Two of these carry the swinging handle of a plug-in power module, one at each side: 20,000 a year.

Distances are from the zinc casting's pivot face, outward.
- The casting has a flat seat, 5.1 mm in diameter and 0.6 mm deep, with an M3 thread for 5.3 mm beyond it.
- The handle's arm is 2 mm thick with a 5.2 mm hole. It lies from 0.2 to 2.2 mm and must turn freely when the screw is tight.
- Nothing may stand more than 4.4 mm out, where the case's side ends.
- The arm pushes sideways with up to 185 N.
- Fitted from the side with a plain screwdriver, and set with thread lock, as the arm turns under its head.

The arm must stay free under a tight screw, so the screw needs a shoulder longer than the arm is thick. It is 5 mm in diameter and 3.0 mm long: 0.6 in the seat, 2 for the arm and 0.2 of play on each side.

The head, 7 × 1.5 mm, overlaps the arm's hole by 0.9 mm all round and ends 3.9 mm out, inside the 4.4 allowed. It has a 0.8 mm slot. The thread is 4.5 mm long, so the shoulder seats before the tip reaches the end of the thread.

The side load acts 1.8 mm from the shoulder's face. If the thread's core took it alone, it would see 185 × 1.8 / 1.33 = 250 MPa. The tightened shoulder in its flat seat shares this, which a pull test should confirm.

At 20,000 a year, heading and thread rolling in C10C beat turning, which would cut most of a 7 mm bar away. Zinc plating protects it.

The part in CadQuery (millimetres):

```python
"""Pivot screw. z = 0 is the shoulder's face, 0.6 mm inside the casting's pivot face; +z points outward."""

import cadquery as cq

BAIL_T = 2
PIVOT_PLAY = 0.2
PIVOT_D, PIVOT_HEAD, PIVOT_SLOT, PIVOT_THREAD, PIVOT_SEAT = 5, (7, 1.5), 0.8, 4.5, 0.6
SHOULDER = PIVOT_SEAT + BAIL_T + 2 * PIVOT_PLAY

screw = (
    cq.Workplane("XY")
    .circle(1.5)
    .extrude(-PIVOT_THREAD)
    .edges("<Z")
    .chamfer(0.3)
    .faces(">Z")
    .workplane()
    .circle(PIVOT_D / 2)
    .extrude(SHOULDER)
    .faces(">Z")
    .workplane()
    .circle(PIVOT_HEAD[0] / 2)
    .extrude(PIVOT_HEAD[1])
    .edges(">Z")
    .chamfer(0.3)
    .faces(">Z")
    .workplane()
    .rect(2 * PIVOT_HEAD[0], PIVOT_SLOT)
    .cutBlind(-PIVOT_SLOT)
)

result = screw
```
